- Function: hinge pin and fastener in one, for a folding rotor blade on a small drone.
- Datum: top of a 4.2 mm steel boss on the motor; the screw enters from above.
- Boss: M2 × 0.4 thread, with the first 0.6 mm opened to 2.1 mm; the hole is 2.9 mm deep, and nothing may stick out below.
- Blade hub: 2.8 mm high, 2.8 mm bore, 5.3 mm outside. It must stay free to turn with the screw tight.
- Height: when the drone is folded, a deck passes 4.2 mm above the boss.
- Load: 31 N sideways from the blade at 12,500 rpm, centred 1.4 mm above the boss.
- Owners change blades with a small cross-head screwdriver.
- Outdoors, dry. Eight per drone, 800,000 a year.

At 800,000 a year, heading wire beats turning bar, which would cut most of it into chips. The screw is headed in two blows from C10C steel, its thread is rolled, and nickel plating keeps off rust.

The blade must turn while the screw is tight, so a 2.6 mm shoulder seats on the boss. It is 3.05 mm long, which leaves the 2.8 mm hub 0.25 mm of play. The 4.3 mm head covers the bore by 0.75 mm all round. At 0.9 mm thick it ends 3.95 mm above the boss, 0.25 mm under the deck.

The thread is 2.8 mm long, so it stays inside the hole. The boss's opened mouth takes the unfinished thread under the shoulder. A screw that worked loose would throw its blade, so low-strength threadlocker secures the thread, and each blade change needs a fresh drop.

The boss holds the thread only from 0.6 mm down, 2.0 mm below the load. If the thread's 1.5 mm core alone took the bending, it would see 31 × 2.0 / 0.33 = 188 MPa, which the steel carries, as cold heading and rolling lift its yield to about 300 MPa. The cross recess is 1.0 mm deep and spans 2.2 mm, inside the shoulder's width.

The part in CadQuery (millimetres):

```python
"""Blade screw."""

import cadquery as cq

HUB_H = 2.8
SHOULDER_D, END_PLAY, SCREW_HEAD, BLADE_THREAD = 2.6, 0.25, (4.3, 0.9), (2.0, 0.4, 2.8)  # M2: diameter, pitch, length
RECESS = (2.2, 0.6, 1.0)  # cross recess: span, arm width, depth


def turned(*profile):
    """A solid about z from the points (radius, z) of its flank."""
    return (
        cq.Workplane("XZ")
        .polyline([(0, profile[0][1]), *profile, (0, profile[-1][1])])
        .close()
        .revolve(360, (0, 0, 0), (0, 1, 0))
    )


def cross_recess(top):
    span, arm, depth = RECESS
    floor = cq.Workplane("XY", origin=(0, 0, top - depth))
    return floor.box(span, arm, depth, centered=(True, True, False)).union(
        floor.box(arm, span, depth, centered=(True, True, False))
    )


def blade_screw_profile(shank):
    """Radius and z, with z = 0 at the shoulder that seats on the boss."""
    under, head, top, tip = HUB_H + END_PLAY, SCREW_HEAD[0] / 2, HUB_H + END_PLAY + SCREW_HEAD[1], -BLADE_THREAD[2]
    return [(shank / 2 - 0.2, tip), (shank / 2, tip + 0.2), (shank / 2, 0), (SHOULDER_D / 2, 0), (SHOULDER_D / 2, under), (head, under), (head, top - 0.3), (head - 0.4, top)]


profile = blade_screw_profile(BLADE_THREAD[0])
screw = turned(*profile).cut(cross_recess(profile[-1][1]))

result = screw
```
